A road sweeper's roller throws litter up a chute into a bin, and this part is the chute's rear wall. It stands between two side walls 794 mm apart, from 85 mm above the road up to the bin's inlet, whose lower edge is 790 mm above the road and 103 mm behind the rearmost bristle tips of the raised roller. The bristles must not touch it. A rubber flap hangs from its rear face on four M6 screws, 103 mm above the road and 110 and 330 mm either side of the middle; only the rear is open to a tool. Stones, bottles and wet grit strike the front. 200 are needed a year.

The wall has to lead litter from close behind the roller to an inlet further back, without a ledge on the way. One sheet of 3 mm S235, cut by laser and bent once, does that. It rises upright for 605 mm, about 21 mm behind the bristle tips, then leans back by 41° to end just under the inlet's lower edge. A single bend leaves no seam across the litter's path. The sheet is 794 mm wide, so its ends meet the side walls and can be welded to them. Four 8.7 mm holes take clinch nuts, which give the thin sheet full M6 threads, so the worn flap can be changed from behind. The plate is coated after welding.

The model, in CadQuery:

```python
"""Chute back. z is up from the road, x runs across from the middle and y rearward; the raised roller's rearmost bristle tips lie at y = 1689, the bin's inlet at y = 1792."""

import math
import cadquery as cq

CLINCH = {6: 8.7, 8: 10.5}
PLATE = 3
WALL_X, WALL_LOW = 397, 85
FLAP_SCREW_X = (-330, -110, 110, 330)
STRIP_Z = 103
CHUTE_BACK = [(1712, WALL_LOW), (1712, 690), (1791, 780)]

(foot_y, foot_z), (bend_y, bend_z), (top_y, top_z) = CHUTE_BACK
top_y -= 0.2
lean = math.atan2(top_y - bend_y, top_z - bend_z)  # of the upper flange, from upright
half = PLATE / 2
mitre = half * math.tan(lean / 2)
across_y, across_z = half * math.cos(lean), half * math.sin(lean)
outer_bend = (bend_y - half, bend_z + mitre)
inner_bend = (bend_y + half, bend_z - mitre)

result = (
    cq.Workplane("YZ")
    .polyline([
        (foot_y - half, foot_z),
        outer_bend,
        (top_y - across_y, top_z + across_z),
        (top_y + across_y, top_z - across_z),
        inner_bend,
        (foot_y + half, foot_z),
    ])
    .close()
    .extrude(WALL_X, both=True)
    .edges(cq.selectors.NearestToPointSelector((0, *outer_bend)))
    .fillet(2 * PLATE)
    .edges(cq.selectors.NearestToPointSelector((0, *inner_bend)))
    .fillet(PLATE)
)

screw_holes = (
    cq.Workplane("XZ", origin=(0, foot_y, STRIP_Z))
    .pushPoints([(x, 0) for x in FLAP_SCREW_X])
    .circle(CLINCH[6] / 2)
    .extrude(2, both=True)
)
result = result.cut(screw_holes)
```
